Where a coil turns round the end of a stator tooth, something must keep its wire off the steel. One such piece sits on each end of each tooth; at the rear it also carries a circuit board.

Datum: the tooth's end face, with radii from the shaft axis. The tooth is 5.6 mm wide between radii 22.3 and 33.3. The coil is edge-wound flat wire between radii 22.8 and 32.8, and its end turns have an inside radius of 3.15. Aramid paper 0.2 thick keeps the coil off the tooth's sides; it stands 0.05 clear of them and reaches 0.7 above the datum, so the piece must fit between the papers. The board's underside lies 6.5 above the datum. The stator's bore, radius 21.5, must stay free. Beyond radius 33.3 a steel ring drops over from one end, and its pockets there are only 3.2 wide.

The winding runs near 115 C, its ends are soldered nearby, and 1500 V is applied in test. Resin is poured round everything later. We need 720,000 a year.

Solder heat close by and 115 C in service call for PPS-GF40, moulded in a straight-pull tool.

The body is a saddle with a round top of 3.05 mm radius, so the end turns lie on it with 0.1 mm of play instead of on a steel corner. It is hollow underneath, which avoids a thick lump that would sink.

A horn at each end keeps the turns from sliding off. Both are 6.5 mm high and carry the board on their tips. They taper from 0.92 mm at the foot to 0.8, which lets them leave the mould. The inner horn is as wide as the tooth and ends 0.2 mm outside the bore. The outer one is only 2.8 mm wide, because the ring's pockets must pass over it.

CAD program (build123d, mm):

```python
"""Insulator. A saddle on each end of a tooth: the end turns lie on it between two horns, which at the rear carry the connection board. z = 0 lies on the stack."""

from build123d import *

SHEET, SHEETS = 0.5, 84
STACK_Z = 23
TOOTH_W = 5.6
SLOT_IN, SLOT_OUT = 22.3, 33.3
DOVETAIL_NECK = 3.2
STACK_L = SHEET * SHEETS
STACK_END = STACK_Z + STACK_L
WIRE_W = 2.8
INSULATOR_WALL = 0.8
LINER_T = 0.2
LINER_PLAY, COIL_PLAY = 0.05, 0.1
LINK_BOARD_Z = 71.5
COIL_R = TOOTH_W / 2 + LINER_PLAY + LINER_T + COIL_PLAY + WIRE_W / 2
COIL_SPACE = (SLOT_IN + LINER_PLAY + LINER_T, SLOT_OUT - LINER_PLAY - LINER_T)
INSULATOR_H, HORN_W, SADDLE_R = LINK_BOARD_Z - STACK_END, DOVETAIL_NECK - 0.4, COIL_R - WIRE_W / 2 - COIL_PLAY
HORN_DRAFT, HORN_FOOT = 0.55, INSULATOR_WALL + 0.12


def saddle_core():
    """The hollow under an insulator."""
    inner, outer = COIL_SPACE
    with BuildPart(mode=Mode.PRIVATE) as core:
        with BuildSketch():
            with Locations(((inner + outer) / 2, 0)):
                RectangleRounded(outer - inner - 2 * INSULATOR_WALL, TOOTH_W - 3 * INSULATOR_WALL, 0.5)
        extrude(amount=SADDLE_R - 1.5 * INSULATOR_WALL, taper=10)
    return core.part


(inner, outer), wall = COIL_SPACE, INSULATOR_WALL
with BuildPart() as insulator:
    with BuildSketch(Plane.YZ.offset(inner)):
        Circle(SADDLE_R)
        Trapezoid(TOOTH_W, SADDLE_R + 1, 89, align=(Align.CENTER, Align.MIN), mode=Mode.INTERSECT)
    extrude(amount=outer - inner)
    with BuildSketch():
        for x, width in ((inner - wall / 2, TOOTH_W), (outer + wall / 2, HORN_W)):
            with Locations((x, 0)):
                Rectangle(HORN_FOOT, width)
    extrude(amount=INSULATOR_H, taper=HORN_DRAFT)
    add(saddle_core(), mode=Mode.SUBTRACT)

result = insulator.part
```
